Design the main housing piece of a hot-plug optical module; everything else mounts on it. Datum: x rearwards from the cage stop, y from the middle, z up from the sleeve's underside.

- A 0.15 mm sleeve, 13.55 x 8.55 outside, slides on from the rear to x 0.45; its lips hang at y ±5.1 to 5.25, down to z 7.55.
- Two LC ports face forward at y ±3.125, z 4.3, catches at x -3.6.
- Barrels behind them: 3 mm necks at x 6.25 to 7.1, then 4 mm collars, clamped from below by an M1.6 screw at x 9.3.
- Board: 1 mm, lower face z 2.25, M1.6 screws at x 22 and 35.2.
- Driver chip: 4 mm square at x 29.2, y 2.6, top z 4.15, needs cooling.
- Latch pin: 1 mm, x -1.25, z -0.35, loaded 90 N rearwards.
- Leaf spring: seat z 1.25, fixed at x -5.9.
- Handle wire: 0.9 mm, turning at x -4.9, z 0.17, pulled forwards with 12.5 N.

-40 to 85 °C; 300,000 a year.

This many seats in one small piece, at this volume, call for a die casting. I choose zinc, nickel plated: it fills the 0.6 mm wall over the port's key slot and conducts the chip's heat. Slides core the ports with only 0.2 degrees of draft, so that the plugs stay snug.

The barrels' saddles and neck slots open downwards, so barrels and board drop in together. A pedestal reaches down to z 4.75 and leaves 0.6 mm over the chip for a soft pad.

Two ribs, each 1 mm thick, carry the latch pin: 45 N on 1 mm² is 45 MPa of bearing pressure. The claws for the handle wire open to the rear, so a pull presses the wire into their closed ends. Grooves along the roof take the sleeve's lips, and two posts near the rear give the sleeve something to lock against. A cast peg is riveted over the leaf spring. Only the pin's hole and three threads are cut afterwards.

The part in FreeCAD (millimetres):

```python
"""Body."""

import FreeCAD as App
import Part
from FreeCAD import Vector
from math import cos, radians, sin, tan

LENGTH, WIDTH, HEIGHT = 47.5, 13.55, 8.55
OPENING_X = 37.1  # the cover's floor ends here
LATCH_X = 2.6
PLAY, CLEAR = 0.05, 0.2  # a side of a guide, and between pieces that pass
DRAFT, PORT_DRAFT = 1, 0.2
SHEET = 0.15
SIDE = WIDTH / 2
SLOT = 0.35
FLOOR_ROOT = 3.6
SIDE_FINGER_Z = 1.3
VEE_X = 10.7
LIP_Y = 5.1
TOP_CORNER_X, LOW_CORNER_X = 1.6, 0.6
GUIDE_Z = 5.3
NOSE_X, SHOULDER_X, NOSE_W, NOSE_LOW, NOSE_TOP = -7, -0.3, 13.6, 0.75, 8.65
SCOOP_R, LUG_END, LUG_FRONT, LUG_TOP = 1.7, -4.5, 8.75, 9.05
BEVEL_L, BEVEL_H, BEVEL_Y = 0.7, 1.75, 5.6
RAMP_X, NECK_Y, NECK_TOP = 0.35, 6.3, 8.1
COLLAR_X = FLOOR_ROOT  # the cover lies free up to here, and gives with its fingers
ARROW_X, ARROW_L, ARROW_W, ARROW_DEPTH, CORNER = -0.3, 1.2, 1.1, 0.2, 0.85
HOOK_Y, HOOK_LIP_X, HOOK_LOW = 4.2, -1.65, -1.45
HOOK_SEAT, HOOK_BORE = (-1.35, -0.1), 1.6
HOOK_HEEL_X, HOOK_STOP_Z = -0.45, -0.4  # the heels end in upright faces: the stop against the cage, to SFF-8432
BUMP_X, BUMP_R, BUMP_Y = -3.8, 0.5, 5.9
CLAW_Y, CLAW_W, CLAW_END = 4.2, 1.15, -4.7  # the bail's bearings, cast open to the rear
CLAW = [(-6.8, NOSE_LOW), (-6.8, -0.3), (-6, -0.9), (CLAW_END, -1.05), (CLAW_END, NOSE_LOW)]
RIB_W = 1  # ribs that carry the rocker's pin and stop the bail's cam
PORT, PORT_PITCH, AXIS_Z = 4.69, 6.25, 4.3
CATCH_X, CATCH_Z, LATCH_WINDOW_X, LEVER_W = -3.6, 7.75, -1.35, 3.1
KEY_W, KEY_TOP, EAR_W = 2.7, 7.5, 4.6
PORT_END = CATCH_X + 9.25
WALL_X, WALL_T, NECK_D, FLANGE_D = PORT_END + 0.6, 0.8, 3, 4  # cradle wall, barrel neck and flange
WELL_X, SADDLE_END = 1.9, 11.5  # opening for the barrels, and end of the saddles that they are clamped in
CHANNEL_Y, CHANNEL_TOP, POCKET_X = 2.2, 1.25, -4.9  # seat and room of the latch spring
ROOF_TOP, ROOF_LOW, ROOT_R, GROOVE_W, GROOVE_LOW = 7.9, 6.8, 0.3, 0.8, 7.45  # underside and grooves
RIM_W, RIM_TOP = 0.8, 8.2  # rim behind the label
END_WALL, END_LOW, LEAD = 1, 5.7, 0.3  # the rear end passes over the host's connector, with a lead-in
POST_X, POST_END, POST_LOW, POST_TOP, POST_CHAMFER = 35, 36.85, 0.6, 4.2, 0.4
SEAT_L, SEAT_W, SEAT_Y, RAIL_CHAMFER = 2.4, 1.6, 4.8, 0.35
SCREW_XS = (22, 35.2)
SCREW_D = 1.6
BOSS_D = 3.2
PEG_X, PEG_D, PEG_HEAD_D, PEG_HEAD_H = -5.9, 1.2, 1.5, 0.4
FLOOR = SHEET + PLAY
INNER = SIDE - SHEET - PLAY / 2
RAIL_Y, RAIL_TOP, RAIL_LOW = LIP_Y + SHEET + PLAY, HEIGHT - SHEET - PLAY, GUIDE_Z + PLAY
WIRE = 0.9
BAIL_X = -4.9
BAIL_Z = 0.17
BAIL_SWING = 95
CAM = 1.1
CAM_ANGLE = 15
STOP_X = BAIL_X - CAM * cos(radians(CAM_ANGLE + BAIL_SWING)) + WIRE / 2  # the open cam lies here, past dead centre
PIVOT_X, PIVOT_Z = -1.25, -0.35  # level with the catch by which the latch holds in the cage, so that a pull doesn't open it
PIN_D = 1
ROCKER_LIMIT = 14
HUB_R = PIVOT_Z - HOOK_LOW
TAIL_T = 1.15
POCKET_TOP = PIVOT_Z + (LATCH_X - PIVOT_X) * sin(radians(ROCKER_LIMIT)) + (TAIL_T - PIVOT_Z) * cos(radians(ROCKER_LIMIT))  # under the plugs
LEAF_T = 0.1
CARD_Z = 2.25
CARD_T = 1
CARD_W = 9.2
BOARD_TOP = CARD_Z + CARD_T
CHIP_X = 29.2
CHIP_Y = 2.6
CHIP_H = 0.9
PAD = 4
PAD_R = 0.5
PAD_FITTED = 0.6
HEADER_X = 15.3
CLAMP_X = WALL_X + WALL_T + PLAY
CLAMP_SCREW_X = (CLAMP_X + SADDLE_END) / 2
PORTS = (PORT_PITCH / 2, -PORT_PITCH / 2)  # transmit, receive
TAPPED = [CLAMP_SCREW_X, *SCREW_XS]


def between(x0, x1, y0, y1, z0, z1):
    """A block given by its limits."""
    return Part.makeBox(x1 - x0, y1 - y0, z1 - z0, Vector(x0, y0, z0))


def edges_in(shape, x0, x1, y0, y1, z0, z1):
    """The edges whose middles lie within the limits."""
    tol = 1e-5
    return [
        edge for edge in shape.Edges
        if x0 - tol < edge.CenterOfMass.x < x1 + tol
        and y0 - tol < edge.CenterOfMass.y < y1 + tol
        and z0 - tol < edge.CenterOfMass.z < z1 + tol
    ]


def prism(points, direction):
    """A straight prism on a closed outline."""
    return Part.Face(Part.makePolygon(points + points[:1])).extrude(direction)


def side_profile(points, y0, y1):
    """A prism across the body, from its outline in x and z."""
    return prism([Vector(x, y0, z) for x, z in points], Vector(0, y1 - y0, 0))


def slot(x0, x1, z, width):
    """A round-ended slot across the body, from the centres of its ends."""
    r = width / 2
    wire = Part.Wire([
        Part.LineSegment(Vector(x0, 0, z - r), Vector(x1, 0, z - r)).toShape(),
        Part.Arc(Vector(x1, 0, z - r), Vector(x1 + r, 0, z), Vector(x1, 0, z + r)).toShape(),
        Part.LineSegment(Vector(x1, 0, z + r), Vector(x0, 0, z + r)).toShape(),
        Part.Arc(Vector(x0, 0, z + r), Vector(x0 - r, 0, z), Vector(x0, 0, z - r)).toShape(),
    ])
    return Part.Face(wire).extrude(Vector(0, NOSE_W, 0))


def level_rectangle(x, y, length, width, z):
    """The corners of a level rectangle, from its centre."""
    return [
        Vector(x - length / 2, y - width / 2, z),
        Vector(x + length / 2, y - width / 2, z),
        Vector(x + length / 2, y + width / 2, z),
        Vector(x - length / 2, y + width / 2, z),
    ]


def outline(points, radius=0):
    """A closed wire; with a radius, its square corners are rounded."""
    if not radius:
        return Part.makePolygon(points + points[:1])
    corners = []
    for i, point in enumerate(points):
        start = point + (points[i - 1] - point).normalize() * radius
        end = point + (points[(i + 1) % len(points)] - point).normalize() * radius
        centre = start + end - point
        corners.append((start, centre + (point - centre).normalize() * radius, end))
    edges = []
    for i, (start, middle, end) in enumerate(corners):
        edges.append(Part.LineSegment(corners[i - 1][2], start).toShape())
        edges.append(Part.Arc(start, middle, end).toShape())
    return Part.Wire(edges)


def narrowed(points, rise, angle):
    """The corners at the far end of a convex outline that is drawn out with draft."""
    inset = rise.Length * tan(radians(angle))
    far = []
    for i, point in enumerate(points):
        before = (point - points[i - 1]).normalize()
        after = (points[(i + 1) % len(points)] - point).normalize()
        far.append(point + rise + (after - before) * (inset / before.cross(after).Length))
    return far


def tapered(points, rise, angle, radius=0):
    """A prism with draft on a convex outline."""
    far_radius = radius - rise.Length * tan(radians(angle)) if radius else 0
    return Part.makeLoft([outline(points, radius), outline(narrowed(points, rise, angle), far_radius)], True, True)


def port_room():
    """Room for one LC plug, to IEC 61754-20: frame, key and the latch's ears."""
    depth = WALL_X - NOSE_X
    mouth = PORT + depth * tan(radians(PORT_DRAFT))

    def front(width, z0, z1):
        return [
            Vector(NOSE_X, -width / 2, z0),
            Vector(NOSE_X, width / 2, z0),
            Vector(NOSE_X, width / 2, z1),
            Vector(NOSE_X, -width / 2, z1),
        ]

    frame = front(mouth, AXIS_Z - mouth / 2, AXIS_Z + mouth / 2)
    room = tapered(frame, Vector(depth, 0, 0), PORT_DRAFT, 0.3)
    key = tapered(front(KEY_W, AXIS_Z, KEY_TOP), Vector(depth, 0, 0), PORT_DRAFT)
    ears = tapered(front(EAR_W, AXIS_Z, CATCH_Z), Vector(LATCH_WINDOW_X - NOSE_X, 0, 0), PORT_DRAFT)
    return room.fuse(key).fuse(ears)


def make_casting():
    """The body before it is drilled, tapped and riveted."""
    port_top, wall_end = AXIS_Z + PORT / 2, WALL_X + WALL_T

    # Nose, with scooped front and the lugs that the grip clicks over
    body = between(NOSE_X, SHOULDER_X, 0, NOSE_W / 2, NOSE_LOW, NOSE_TOP)
    body = body.makeFillet(0.4, edges_in(body, NOSE_X, SHOULDER_X, NOSE_W / 2, NOSE_W / 2, NOSE_TOP, NOSE_TOP))
    lugs = side_profile(
        [(NOSE_X + SCOOP_R, CATCH_Z), (LUG_END, CATCH_Z), (LUG_END, LUG_TOP), (NOSE_X + SCOOP_R, LUG_FRONT)],
        0, NOSE_W / 2,
    )
    lugs = lugs.makeFillet(0.2, edges_in(lugs, NOSE_X, LUG_END, NOSE_W / 4, NOSE_W / 4, LUG_FRONT, LUG_TOP))
    body = body.fuse(lugs)
    scoop_low, scoop_top = port_top + SCOOP_R, port_top + 2 * SCOOP_R
    scoop_start = Vector(NOSE_X - SCOOP_R, -NOSE_W, scoop_low)
    scoop_end = Vector(NOSE_X + SCOOP_R, -NOSE_W, scoop_low)
    scoop = Part.Wire([
        Part.Arc(scoop_start, Vector(NOSE_X, -NOSE_W, port_top), scoop_end).toShape(),
        *Part.makePolygon([
            scoop_end,
            Vector(NOSE_X + SCOOP_R, -NOSE_W, scoop_top),
            Vector(NOSE_X - SCOOP_R, -NOSE_W, scoop_top),
            scoop_start,
        ]).Edges,
    ])
    body = body.cut(Part.Face(scoop).extrude(Vector(0, 2 * NOSE_W, 0)))

    # Ramp and neck under the fingers, and the collar that carries the cover
    neck = prism(
        [
            Vector(SHOULDER_X, 0, NOSE_LOW),
            Vector(COLLAR_X, 0, NOSE_LOW),
            Vector(COLLAR_X, NECK_Y, NOSE_LOW),
            Vector(RAMP_X, NECK_Y, NOSE_LOW),
            Vector(SHOULDER_X, INNER, NOSE_LOW),
        ],
        Vector(0, 0, NECK_TOP - NOSE_LOW),
    )
    collar = between(COLLAR_X, wall_end, 0, INNER, FLOOR, RAIL_TOP)
    collar = collar.makeChamfer(
        RAIL_CHAMFER, edges_in(collar, COLLAR_X + PLAY, wall_end - PLAY, INNER, INNER, FLOOR, RAIL_TOP)
    )
    collar = collar.cut(
        side_profile([(wall_end - RAIL_LOW * tan(radians(DRAFT)), 0), (wall_end, 0), (wall_end, RAIL_LOW)], -WIDTH, WIDTH)
    )
    body = body.fuse(neck).fuse(collar)

    # Roof, with a rail and a groove each side for the cover's lips
    roof = [
        (0, ROOF_LOW),
        (RAIL_Y, ROOF_LOW),
        (RAIL_Y, RAIL_LOW),
        (INNER - RAIL_CHAMFER, RAIL_LOW),
        (INNER, RAIL_LOW + RAIL_CHAMFER),
        (INNER, RAIL_TOP - RAIL_CHAMFER),
        (INNER - RAIL_CHAMFER, RAIL_TOP),
        (RAIL_Y + RAIL_CHAMFER, RAIL_TOP),
        (RAIL_Y, RAIL_TOP - RAIL_CHAMFER),
        (RAIL_Y, GROOVE_LOW),
        (RAIL_Y - GROOVE_W, GROOVE_LOW),
        (RAIL_Y - GROOVE_W, ROOF_TOP),
        (0, ROOF_TOP),
    ]
    body = (
        body.fuse(prism([Vector(wall_end, y, z) for y, z in roof], Vector(LENGTH - wall_end, 0, 0)))
        .fuse(between(LENGTH - END_WALL, LENGTH, 0, RAIL_Y, RAIL_LOW, ROOF_LOW))
        .fuse(between(LENGTH - RIM_W, LENGTH, 0, RAIL_Y - GROOVE_W, ROOF_TOP, RIM_TOP))
        .removeSplitter()
    )

    # Lead-ins for the cover and the host's connector
    body = body.cut(
        side_profile(
            [(OPENING_X, RAIL_LOW), (LENGTH, RAIL_LOW), (LENGTH, END_LOW + LEAD), (LENGTH - LEAD, END_LOW), (OPENING_X + END_WALL, END_LOW)],
            -WIDTH, WIDTH,
        )
    )
    body = body.cut(
        prism(
            [Vector(LENGTH - END_WALL, INNER, 0), Vector(LENGTH, INNER - LEAD, 0), Vector(LENGTH, INNER, 0)],
            Vector(0, 0, HEIGHT),
        )
    )

    # Saddle for the barrel; its top carries the cover's flaps
    saddle = side_profile(
        [(wall_end, RAIL_LOW), (SADDLE_END, RAIL_LOW), (SADDLE_END, GROOVE_LOW), (VEE_X - LEAD, RAIL_TOP), (wall_end, RAIL_TOP)],
        0, RAIL_Y + RAIL_CHAMFER,
    )
    barrel = Part.makeCylinder(FLANGE_D / 2, SADDLE_END - wall_end, Vector(wall_end, PORTS[0], AXIS_Z), Vector(1, 0, 0))
    body = body.fuse(saddle).cut(barrel)

    # Seat for the board, and the post that stands on the cover's floor and takes its tab
    seat = tapered(
        level_rectangle(OPENING_X - SEAT_L / 2, SEAT_Y, SEAT_L, SEAT_W, ROOF_LOW),
        Vector(0, 0, BOARD_TOP - ROOF_LOW), DRAFT,
    )
    inside = CARD_W / 2 + PLAY
    post_outline = [
        Vector(POST_X + POST_CHAMFER, inside, POST_TOP),
        Vector(POST_END, inside, POST_TOP),
        Vector(POST_END, INNER - POST_CHAMFER, POST_TOP),
        Vector(POST_END - POST_CHAMFER, INNER, POST_TOP),
        Vector(POST_X + POST_CHAMFER, INNER, POST_TOP),
        Vector(POST_X, INNER - 2 * POST_CHAMFER, POST_TOP),
        Vector(POST_X, inside + POST_CHAMFER, POST_TOP),
    ]
    drop = Vector(0, 0, POST_LOW - POST_TOP)
    post = tapered(post_outline, drop, DRAFT).fuse(
        tapered(narrowed(post_outline, drop, DRAFT), Vector(0, 0, FLOOR - POST_LOW), 35)
    )
    body = body.fuse(seat).fuse(post)

    # Corner lug, guard before the finger tips, hook and rib for the rocker's pin, and claw for the bail
    corner = between(SHOULDER_X, TOP_CORNER_X - PLAY, SIDE - CORNER, SIDE, HEIGHT - CORNER, HEIGHT)
    body = body.fuse(corner.makeFillet(0.4, edges_in(corner, SHOULDER_X, TOP_CORNER_X, SIDE, SIDE, HEIGHT, HEIGHT)))
    body = body.fuse(between(SHOULDER_X, RAMP_X, 0, SIDE - CORNER, NECK_TOP, NOSE_TOP))
    ledge, low_x = SIDE_FINGER_Z - SLOT / 2, LOW_CORNER_X - PLAY
    hook = side_profile(
        [(HOOK_LIP_X, HOOK_LOW), (HOOK_HEEL_X, HOOK_LOW), (0, HOOK_STOP_Z), (0, FLOOR), (low_x, FLOOR), (low_x, ledge), (HOOK_LIP_X, ledge)],
        HOOK_Y, NOSE_W / 2,
    )
    hook = hook.makeFillet(
        0.3, edges_in(hook, HOOK_LIP_X, HOOK_HEEL_X, HOOK_Y + PLAY, NOSE_W / 2 - PLAY, HOOK_LOW, HOOK_LOW)
    )
    hook = hook.cut(slot(HOOK_SEAT[0] - HOOK_BORE, HOOK_SEAT[0], HOOK_SEAT[1], HOOK_BORE))
    rib_end = PIVOT_X + HUB_R
    rib = between(STOP_X, rib_end, CHANNEL_Y, CHANNEL_Y + RIB_W, HOOK_LOW, NOSE_LOW)
    rib = rib.makeFillet(HUB_R, edges_in(rib, rib_end, rib_end, CHANNEL_Y, CHANNEL_Y + RIB_W, HOOK_LOW, HOOK_LOW)[:1]
                         if False else [
                             edge for edge in edges_in(
                                 rib, rib_end, rib_end, CHANNEL_Y + PLAY, CHANNEL_Y + RIB_W - PLAY, HOOK_LOW, HOOK_LOW
                             )
                         ])
    bump = Part.makeCylinder(BUMP_R, NOSE_W / 2 - BUMP_Y, Vector(BUMP_X, BUMP_Y, NOSE_LOW), Vector(0, 1, 0))
    claw = side_profile(CLAW, CLAW_Y, CLAW_Y + CLAW_W).cut(slot(BAIL_X, BAIL_X + WIRE, BAIL_Z, WIRE + 2 * PLAY))
    body = body.fuse(hook).fuse(rib).fuse(bump).fuse(claw).removeSplitter()
    body = body.cut(
        side_profile([(NOSE_X, NOSE_LOW), (NOSE_X + BEVEL_L, NOSE_LOW), (NOSE_X, NOSE_LOW + BEVEL_H)], BEVEL_Y, NOSE_W / 2)
    )

    # LC port, latch window and lever slot
    body = (
        body.cut(port_room().translated(Vector(0, PORTS[0], 0)))
        .cut(between(CATCH_X, LATCH_WINDOW_X, PORTS[0] - EAR_W / 2, PORTS[0] + EAR_W / 2, KEY_TOP, KEY_TOP + HEIGHT))
        .cut(between(NOSE_X, CATCH_X, PORTS[0] - LEVER_W / 2, PORTS[0] + LEVER_W / 2, KEY_TOP, KEY_TOP + HEIGHT))
    )

    # Slot for the barrel's neck, wells for its flange and sleeve, and room for the rocker's tail and spring
    neck_r = NECK_D / 2 + PLAY
    foot = neck_r + AXIS_Z * tan(radians(DRAFT))
    neck_left = Vector(WALL_X, PORTS[0] - neck_r, AXIS_Z)
    neck_right = Vector(WALL_X, PORTS[0] + neck_r, AXIS_Z)
    neck_slot = Part.Wire([
        Part.Arc(neck_left, Vector(WALL_X, PORTS[0], AXIS_Z + neck_r), neck_right).toShape(),
        *Part.makePolygon([
            neck_right,
            Vector(WALL_X, PORTS[0] + foot, 0),
            Vector(WALL_X, PORTS[0] - foot, 0),
            neck_left,
        ]).Edges,
    ])
    flange_r = FLANGE_D / 2 + 2 * PLAY
    body = (
        body.cut(Part.Face(neck_slot).extrude(Vector(WALL_T, 0, 0)))
        .cut(between(PORT_END - CLEAR, WALL_X, PORTS[0] - flange_r, PORTS[0] + flange_r, 0, AXIS_Z))
        .cut(between(WELL_X, WALL_X, 0, PORTS[0] + neck_r, 0, POCKET_TOP))
        .cut(between(POCKET_X, WELL_X, 0, CHANNEL_Y, 0, POCKET_TOP))
        .cut(between(NOSE_X, POCKET_X, 0, CHANNEL_Y, 0, CHANNEL_TOP))
        .removeSplitter()
    )
    body = body.fuse(body.mirror(Vector(0, 0, 0), Vector(0, 1, 0))).removeSplitter()

    # Sunk arrows: light goes out at one port and in at the other
    for y, way in zip(PORTS, (-1, 1)):
        tail_x, tip_x = ARROW_X - way * ARROW_L / 2, ARROW_X + way * ARROW_L / 2
        body = body.cut(
            prism(
                [
                    Vector(tail_x, y - ARROW_W / 2, NOSE_TOP),
                    Vector(tail_x, y + ARROW_W / 2, NOSE_TOP),
                    Vector(tip_x, y, NOSE_TOP),
                ],
                Vector(0, 0, -ARROW_DEPTH),
            )
        )

    # Wall across the board, screw bosses, pedestal over the chip, and the peg that is riveted over the spring
    wall = tapered(
        level_rectangle(OPENING_X - END_WALL / 2, 0, END_WALL, 2 * SEAT_Y, ROOF_LOW),
        Vector(0, 0, BOARD_TOP + CLEAR - ROOF_LOW), DRAFT,
    )
    body = body.fuse(wall)
    boss_h = ROOF_LOW - BOARD_TOP
    for x in SCREW_XS:
        body = body.fuse(
            Part.makeCone(BOSS_D / 2, BOSS_D / 2 + boss_h * tan(radians(2 * DRAFT)), boss_h, Vector(x, 0, BOARD_TOP))
        )
    pad_y0, pad_y1 = CHIP_Y - PAD / 2 - CLEAR, RAIL_Y + CLEAR
    pedestal = tapered(
        level_rectangle(CHIP_X, (pad_y0 + pad_y1) / 2, PAD + 2 * CLEAR, pad_y1 - pad_y0, ROOF_LOW),
        Vector(0, 0, BOARD_TOP + CHIP_H + PAD_FITTED - ROOF_LOW), 2 * DRAFT, PAD_R,
    )
    peg_h = LEAF_T + PEG_HEAD_H * (PEG_HEAD_D / PEG_D) ** 2
    peg = Part.makeCylinder(PEG_D / 2, peg_h, Vector(PEG_X, 0, CHANNEL_TOP - peg_h))
    body = body.fuse(pedestal).fuse(peg).removeSplitter()
    ceiling = edges_in(
        body,
        HEADER_X, OPENING_X - END_WALL - PLAY,
        -RAIL_Y + PLAY, RAIL_Y - PLAY,
        ROOF_LOW - PLAY, ROOF_LOW + PLAY,
    )
    return body.makeFillet(ROOT_R, ceiling)


riveted = True

body = make_casting()
for x in TAPPED:
    body = body.cut(Part.makeCylinder(SCREW_D / 2, HEIGHT, Vector(x, 0, 0)))
body = body.cut(Part.makeCylinder(PIN_D / 2, 2 * WIDTH, Vector(PIVOT_X, -WIDTH, PIVOT_Z), Vector(0, 1, 0)))
if riveted:
    head = Vector(PEG_X, 0, CHANNEL_TOP - LEAF_T)
    body = body.cut(Part.makeCylinder(PEG_HEAD_D / 2, CHANNEL_TOP, head, Vector(0, 0, -1)))
    body = body.fuse(Part.makeCylinder(PEG_HEAD_D / 2, PEG_HEAD_H, head, Vector(0, 0, -1)))

result = body.removeSplitter()
Part.show(result)
```
